Inside a motor's earthed metal box, three phase leads meet three supply leads. Design the insulating board that carries them: 200 V, 11.5 A, 35 A for seconds, up to 100 °C.

Datum: middle stud's axis at the box floor, x toward the lugs' barrels. The studs are M4 × 16 hexagon screws, 7 mm across flats, head 2.8 mm, standing in a row along y. Each takes a plain nut 3.2 mm high, two ring terminals back to back (8 mm wide, 14 mm from stud to barrel end, 3.2 mm together), then a 4.2 mm nut with its washer, tightened by a socket 11.4 mm across. Lugs must not turn into each other. M3 screws come down into the floor at (−10.5, ±7.25). An earth lug, 8 mm wide, sits at (9, 28.2). Free room: x −16 to 17, y from −24, 30 mm high, except for two M4 screw heads on the floor, 7 mm across and 4.5 mm high, at (−10.5, −17.8) and (−10.5, 28.2). 3,000 a year.

Hot studs under steady clamping would creep into a thermoplastic, so I press the board in phenolic, which stays hard. The mould's core forms the underside with its pockets and all holes.

The studs stand at 14.5 mm pitch. Between and outside them rise four barriers, 2.4 mm thick, which leave 12.4 mm at the board's top for the 11.4 mm socket. They reach 17 mm from the stud line, 3 mm past the barrels, so a lug that turns meets a wall before it meets its neighbour or earth. At 21 mm they stand just above the upper nuts.

Each stud's head is held in a hexagon pocket, 7.4 mm across, under 2.5 mm of phenolic. The board is 9 mm high there, which keeps the heads 3.7 mm above the earthed floor. Two ears 3 mm thick take the mounting screws, in line with the inner barriers and clear of the nuts.

The part in build123d (millimetres):

```python
"""Terminal board. Each stud is a hexagon screw whose head sits in a pocket, well above the box's floor. Four barriers part the lugs from each other and from earth, and stop them turning."""

from build123d import *

BREAK = 0.5  # the block is this much narrower than BOARD_W, so the barriers' rear ends stand out from it
DRAFT = 1
CLEAR = {2.5: 2.9, 3: 3.4, 4: 4.5}  # screw: its clearance hole
BOX_SCREW_X = (-22.5, 20)
BOARD_XY, BOARD_W, BOARD_H, BOARD_WALL = (-12, -5.2), 12, 9, 2.5
BARRIER_T, BARRIER_H, BARRIER_REACH = 2.4, 21, 17  # each pair of lugs lies between two walls, which stand 3 past it
STUD_PITCH = 14.5
STUD_AF = 7
BOARD_SCREW = 3
BOARD_EAR_D = 8
BOARD_EAR_T = 3
LUG_HOLE = 4.3
BOARD_EARS = [(BOX_SCREW_X[0] - BOARD_XY[0], side * STUD_PITCH / 2) for side in (-1, 1)]
STUDS = [(0, k * STUD_PITCH) for k in (-1, 0, 1)]

barrier_l, across = BOARD_W / 2 + BARRIER_REACH, len(STUDS) * STUD_PITCH
with BuildPart() as board:
    with BuildSketch():
        Rectangle(BOARD_W - BREAK, across)
    extrude(amount=BOARD_H, taper=DRAFT)
    with BuildSketch(), Locations((BARRIER_REACH - barrier_l / 2, 0)), GridLocations(0, STUD_PITCH, 1, len(STUDS) + 1):
        RectangleRounded(barrier_l, BARRIER_T, 1)
    extrude(amount=BARRIER_H, taper=DRAFT)
    with BuildSketch():
        for x, y in BOARD_EARS:
            SlotCenterPoint((x / 2, y), (x, y), BOARD_EAR_D)
    extrude(amount=BOARD_EAR_T, taper=DRAFT)
    with BuildSketch(), Locations(*STUDS):
        RegularPolygon((STUD_AF + 0.4) / 2, 6, major_radius=False, rotation=30)
    extrude(amount=BOARD_H - BOARD_WALL, taper=DRAFT, mode=Mode.SUBTRACT)
    with Locations(*STUDS):
        Hole(LUG_HOLE / 2, BOARD_H)
    with Locations(*BOARD_EARS):
        Hole(CLEAR[BOARD_SCREW] / 2, BOARD_EAR_T)

result = board.part
```
